A robot's body is a welded hood, lowered over its frame. Design the hood's left side. Datum: floor under the drive axle; x forward, y left, z up, mm.

- It meets the inside of a 2 mm top sheet with outer corners (x, z) at (−575, 512), (104, 512), (260, 381), (260, 207) and (222, 169).
- Outer face: y 245 beside the drive wheel, back to x −255; y 282 from x −318 to the rear sheet at −575.
- A fixed 60 mm axle housing sticks out at (0, 218). A foam gasket grips it and bears on the side's inner face, from the lower edge up to z 262.
- A caster swivels fully about x −460, y 228: tyre 220 × 64, trail 45, fork 82 wide with its top at z 234.
- Hatch opening: 170 × 90 round (−440, 422).
- 80 mm fan: (−194, 415), screws on a 71.5 square.
- Sonar: body 19 × 22 round (−385, 347); four M3 on 26 × 56 round (−385, 334).
- Toe guard: M4 at (208, 207) and (210, 181).
- Rain, spray. 200 a year.

Two parallel faces, 37 mm apart, can come from one sheet with two opposite bends of about 30°. So there is no seam along the side that could leak. I use 2 mm 5052, which bends well, doesn't rust and welds to the top sheet.

The hood comes down over the axle housing, so its cut-out is a slot, 66 mm wide and open at the bottom, with a round top. That leaves 3 mm round the housing. The foam gasket behind the slot keeps the wheel's spray out. Above the caster the lower edge rises to z 238. A tyre that swings outward passes under it with 18 mm to spare. The caster's fork comes closer: its top, at z 234, leaves only 4 mm.

The laser cuts every opening in the same set-up, before bending: the hatch with 3 mm corners, a 76 mm hole for the fan, and the sonar's window with 0.5 mm all round. Holes for the guard and the sonar take self-clinching nuts, because 2 mm is too thin for threads. The long edges get a 0.3 mm chamfer before powder coating.

The model, in build123d:

```python
"""Left panel."""

from math import atan2, degrees, pi, sqrt, tan
from build123d import *

Y = Vector(0, 1, 0)
SIDES = (1, -1)  # left, right
CUT = Mode.SUBTRACT
CLEAR = {2: 2.4, 3: 3.4, 4: 4.5, 5: 5.5, 6: 6.6, 8: 9, 10: 11}  # ISO 273 medium
CLINCH = {3: 4.2, 4: 5.4, 5: 6.4}  # holes for self-clinching nuts and standoffs
EDGE_BREAK = 0.3  # on the cut edges of large sheets


def corners(dx, dy, x=0, y=0):
    return [(x + i * dx / 2, y + j * dy / 2) for j in SIDES for i in SIDES]


def spots_of(middles, pattern):
    return [(x + u, y + v) for x, y in middles for u, v in pattern]


TYRE_D = 436
AXLE_Z = TYRE_D / 2
CASTER_X = -460
SKIN = 2
SHOULDER_Z = 512
NOSE_Y, BOX_Y = 245, 282
BROW_X = 104
NOSE_X = 260
NOSE_TOP = 381
NOSE_LOW = 207
CHIN = 38
SLOPE = (SHOULDER_Z - NOSE_TOP) / (NOSE_X - BROW_X)
HEM_Z, BOX_HEM_Z, ARCH_Z = NOSE_LOW - CHIN, 228, 238
FLARE_X = -255
BOX_X = -318
CORNER_X = -575
SIDE_SONAR = (-385, 334)
SIDE_SONAR_HOLES = corners(26, 56)
SIDE_SONAR_BODY, SIDE_SONAR_RISE = (19, 22), 13  # width and height; its middle above that of the screws
HATCH_FRONT = -355
HATCH_REAR = -525
HATCH_LOW = 377
HATCH_TOP = 467
VENT = (-194, 415)
FAN_BORE = 76
FAN_HOLES = corners(71.5, 71.5)
GUARD_SCREWS = [(208, 207), (210, 181)]  # beside the tread, clear of the sidewall


def flank(y=0):
    """Sketch in x and z, extruded toward -y."""
    return Plane.XZ.offset(-y)


def pad(plane, width, height, depth, spots=((0, 0),), radius=0, mode=Mode.ADD):
    with BuildSketch(plane) as sketch:
        with Locations(*spots):
            if 2 * radius >= min(width, height):
                SlotOverall(max(width, height), min(width, height), rotation=90 * (height > width))
            elif radius:
                RectangleRounded(width, height, radius)
            else:
                Rectangle(width, height)
    extrude(sketch.sketch, depth, dir=plane.z_dir, mode=mode)


def boss(plane, d, depth, spots=((0, 0),), mode=Mode.ADD):
    with BuildSketch(plane) as sketch:
        with Locations(*spots):
            Circle(d / 2)
    extrude(sketch.sketch, depth, dir=plane.z_dir, mode=mode)


def holes(plane, d, depth, spots=((0, 0),)):
    boss(plane, d, depth, spots, CUT)


def window(plane, width, height, depth, spots=((0, 0),), radius=0):
    pad(plane, width, height, depth, spots, radius, CUT)


def folded(facets, thickness, inward, radius=None):
    """Bent sheet. Facets are the corner points of its flats on one face; each shares an edge, the bend, with an
    earlier one. The metal lies on the side of the first facet to which inward points."""
    radius = radius or thickness
    facets = [[Vector(p) for p in facet] for facet in facets]

    def normal(facet):
        return sum((a.cross(b) for a, b in sides(facet)), Vector()).normalized()

    def sides(facet):
        return list(zip(facet, facet[1:] + facet[:1]))

    def shared(k):
        return next(((j, m, n) for j in range(k) for m, (a, b) in enumerate(sides(facets[j]))
                     for n, (c, d) in enumerate(sides(facets[k])) if (a - d).length + (b - c).length < 0.01), None)

    if normal(facets[0]).dot(Vector(inward)) < 0:
        facets[0].reverse()
    setbacks, bends = [[0] * len(facet) for facet in facets], []
    for k in range(1, len(facets)):
        if not shared(k):
            facets[k].reverse()
        j, m, n = shared(k)
        a, b = sides(facets[j])[m]
        along = (b - a).normalized()
        angle = atan2(normal(facets[j]).cross(normal(facets[k])).dot(along), normal(facets[j]).dot(normal(facets[k])))
        reach = radius + thickness if angle < 0 else -radius
        setbacks[j][m] = setbacks[k][n] = abs(reach * tan(angle / 2))
        bends.append((j, m, k, n, along, angle, reach))
    solids, ends = [], []
    for facet, back in zip(facets, setbacks):
        up, ways, points = normal(facet), [(b - a).normalized() for a, b in sides(facet)], []
        for i, corner in enumerate(facet):
            turn = ways[i - 1].cross(ways[i]).dot(up)
            if abs(turn) > 1e-6:
                points.append([corner + (ways[i] * back[i - 1] - ways[i - 1] * back[i]) / turn])
            else:  # a flange ends within an edge: bend relief
                corner = corner + ways[i] * thickness * (1 if back[i - 1] else -1)
                points.append([corner + up.cross(ways[i]) * back[i - 1], corner + up.cross(ways[i]) * back[i]])
        ends.append([(a[-1], b[0]) for a, b in sides(points)])
        solids.append(Solid.extrude(Face(Wire.make_polygon([p for group in points for p in group])), up * thickness))
    for j, m, k, n, along, angle, reach in bends:
        (a, b), (d, c), up = ends[j][m], ends[k][n], normal(facets[j])
        a, b = a + along * max(0, (c - a).dot(along)), b + along * min(0, (d - b).dot(along))
        section = Face(Wire.make_polygon([a, b, b + up * thickness, a + up * thickness]))
        solids.append(Solid.revolve(section, abs(degrees(angle)), Axis(a + up * reach, along * angle)))
    add(solids[0].fuse(*solids[1:], tol=1e-4).clean())


def is_crease(solid, edge):
    a, b = [face.normal_at(edge @ 0.5) for face in solid.faces() if any(edge.is_same(e) for e in face.edges())]
    return a.get_angle(b) > 5


def break_edges(sheet, size):
    """Chamfers the long cut edges on both faces of a sheet; size 0 leaves them as the laser cuts them."""
    if size:
        chamfer([edge for edge in sheet.edges().filter_by(GeomType.LINE) if edge.length > 10 and is_crease(sheet.part, edge)], size)


def side_wall(panel, side):
    """The wall behind the wheel, the flare and the rear box's side with its caster arch."""
    top, lean = SHOULDER_Z - SKIN, atan2(SLOPE, 1)
    wheel = [(FLARE_X, top), (BROW_X - SKIN * tan(lean / 2), top), (NOSE_X - SKIN, NOSE_TOP - SKIN * tan(pi / 4 - lean / 2)),
             (NOSE_X - SKIN, NOSE_LOW + SKIN * tan(pi / 8)), (NOSE_X - CHIN - SKIN * sqrt(2), HEM_Z), (FLARE_X, HEM_Z)]
    box = [(BOX_X, top), (BOX_X, HEM_Z + 20), (BOX_X - 14, HEM_Z + 27), (CASTER_X + 97, ARCH_Z), (CASTER_X - 65, ARCH_Z),
           (CORNER_X + 1, BOX_HEM_Z), (CORNER_X + 1, top)]
    wheel, box = [(x, side * NOSE_Y, z) for x, z in wheel], [(x, side * BOX_Y, z) for x, z in box]
    heel = Vector(wheel[-1]) + (Vector(box[0]) - wheel[0]).normalized() * SKIN  # the hem runs level through the bend
    folded([wheel, [wheel[0], wheel[-1], heel, box[1], box[0]], box], SKIN, -side * Y)
    fillet(panel.edges().filter_by(Axis.Y).filter_by_position(Axis.X, 0, NOSE_X), 3)
    inner, outer = flank(side * NOSE_Y), flank(side * BOX_Y)
    window(inner, 66, 166, side * SKIN, [(0, AXLE_Z - 50)], 33)  # drops over the axle housing
    holes(inner, CLINCH[4], side * SKIN, GUARD_SCREWS)
    window(outer, *[size + 1 for size in SIDE_SONAR_BODY], side * SKIN, spots_of([SIDE_SONAR], [(0, SIDE_SONAR_RISE)]), 4)
    holes(outer, CLINCH[3], side * SKIN, spots_of([SIDE_SONAR], SIDE_SONAR_HOLES))


HATCH_MIDDLE = ((HATCH_FRONT + HATCH_REAR) / 2, (HATCH_LOW + HATCH_TOP) / 2)
edge = EDGE_BREAK

with BuildPart() as panel:
    side_wall(panel, 1)
    window(flank(BOX_Y), HATCH_FRONT - HATCH_REAR, HATCH_TOP - HATCH_LOW, SKIN, [HATCH_MIDDLE], 3)
    holes(flank(NOSE_Y), FAN_BORE, SKIN, [VENT])
    holes(flank(NOSE_Y), CLEAR[4], SKIN, spots_of([VENT], FAN_HOLES))
    break_edges(panel, edge)

result = panel.part
```
